Each arm of a spraying drone folds sideways by 117°, and this is the half on the moving side. Measure from the flat face where both halves meet when the arm is straight. A 5 mm upright pin lies in that plane, 18 mm beside the arm's axis, and the other half has a 14.2 mm slot, 10.2 mm deep from the face, between two ears of 5 mm radius. A sliding lock ring with a 48.65 mm bore covers the joint; its 44.3 mm flange pulls on a shoulder 15 mm behind the face, and must slide back freely to 65 mm.

The arm tube is 40 mm outside. An 11 mm bundle of leads and an 8 mm hose pass through the middle. Rotor lift bends the locked joint with 73 N m, in spray and dust. Output is 3000 a year.

The lock ring leaves little room: 44 mm outside over a 40 mm tube is a wall of 1.95 mm. At 73 N m the sleeve sees 28 MPa, and 7075 gives margin for the thin wall and the tongue.

It is turned from bar in one chucking, so shoulder and tube seat run true to each other. The barrel is 48.5 mm across and 15 long, which makes the shoulder. The tube seat is 40.1 mm, with 73 mm of length for glue, backed by eight rivets in two rows at 70 and 80 mm, beyond the ring's travel.

A 14 mm tongue round the pin stands 5 mm past the face, so both are milled. The pin's hole is 5.1 mm, so the closed faces carry the load and the pin none. Pockets 10.2 mm deep clear the ears. The fold stops at 117°, where the barrel behind the tongue meets the end of the other half's slot. The passage is 23.5 mm with a rounded mouth, enough for bundle and hose side by side.

CAD program (FreeCAD, mm):

```python
"""Outer hinge; z runs along the arm from the face where the halves meet, and the upright pin lies along x."""

import math
import FreeCAD as App
import Part
from FreeCAD import Vector

TUBE_SEAT = 40.1
FOLD_RANGE = 117  # the arm then lies just outside the next hinge
PIN_Y = 18
PIN_D = 5
PIN_RUN = PIN_D + 0.1  # free in the tongue, so that the locked arm leaves the pin unloaded
KNUCKLE_R = 5
TONGUE_W = 14
RELIEF_Y = 9.5
RELIEF_R = 3.5
BARREL_D, BARREL_L, BARREL_BORE, BARREL_FLOOR, MOUTH_R = 48.5, 15, 23.5, 14, 1  # the bore's mouth is rounded for leads and hose
RELIEF_DEPTH = (BARREL_D / 2 - PIN_Y) * math.tan(math.radians(FOLD_RANGE / 2))  # the other half's slot is as deep, and its edge is the folded stop
HINGE_D = 44
OUTER_L = 87
LOCK_D = 52
RIVET_HOLE = 3.3
RIVET_ANGLES = (-25, 25, 155, 205)
OUTER_RIVETS = (70, 80)


def half_section(*points):
    """The outline (radius, z) of a round piece."""
    corners = [Vector(r, 0, z) for r, z in points]
    return Part.Face(Part.makePolygon(corners + corners[:1]))


def rod_x(d, start, end, y=0, z=0):
    return Part.makeCylinder(d / 2, end - start, Vector(start, y, z), Vector(1, 0, 0))


def rod_y(d, start, end, x=0, z=0):
    return Part.makeCylinder(d / 2, end - start, Vector(x, start, z), Vector(0, 1, 0))


def knuckle(width):
    """The round nose about the pin, on the +y side."""
    return rod_x(2 * KNUCKLE_R, -width / 2, width / 2, PIN_Y)


OUTER_HINGE_OUTSIDE = [(BARREL_D / 2, 0), (BARREL_D / 2, BARREL_L - 0.3), (BARREL_D / 2 - 0.3, BARREL_L), (HINGE_D / 2, BARREL_L), (HINGE_D / 2, OUTER_L - 0.5), (HINGE_D / 2 - 0.5, OUTER_L)]


def rivet_holes(rows, offset=0):
    """Radial holes round the z axis, with y level."""
    return [rod_y(RIVET_HOLE, 0, LOCK_D, z=offset + z).rotated(Vector(0, 0, 0), Vector(0, 0, 1), a) for z in rows for a in RIVET_ANGLES]


def hinge_bore(length):
    """From the mouth inward; the tube stops on the shoulder."""
    return [(TUBE_SEAT / 2 + 0.5, length), (TUBE_SEAT / 2, length - 0.5), (TUBE_SEAT / 2, BARREL_FLOOR), (BARREL_BORE / 2 + 1, BARREL_FLOOR),
            (BARREL_BORE / 2, BARREL_FLOOR - 1), (BARREL_BORE / 2, 0)]


def hinge_sleeve(outside, bore):
    sleeve = half_section(*outside, *bore).revolve(Vector(0, 0, 0), Vector(0, 0, 1), 360)
    rims = [e for e in sleeve.Edges if isinstance(e.Curve, Part.Circle) and e.BoundBox.ZLength < 0.01 and abs(e.CenterOfMass.z) < 0.01]
    return sleeve.makeFillet(MOUTH_R, [min(rims, key=lambda e: e.Curve.Radius)])


hinge = hinge_sleeve(OUTER_HINGE_OUTSIDE, hinge_bore(OUTER_L))
hinge = hinge.fuse(knuckle(TONGUE_W)).removeSplitter()

# room for the ears
for x in (-TONGUE_W / 2 - BARREL_BORE, TONGUE_W / 2):
    relief = Part.makeBox(BARREL_BORE, BARREL_BORE, RELIEF_DEPTH, Vector(x, RELIEF_Y, 0))
    relief = relief.makeFillet(RELIEF_R, [e for e in relief.Edges if e.BoundBox.ZLength > RELIEF_DEPTH / 2])
    hinge = hinge.cut(relief)

hinge = hinge.cut(rod_x(PIN_RUN, -LOCK_D, LOCK_D, PIN_Y))
for hole in rivet_holes(OUTER_RIVETS):
    hinge = hinge.cut(hole)

result = hinge.removeSplitter()
Part.show(result)
```
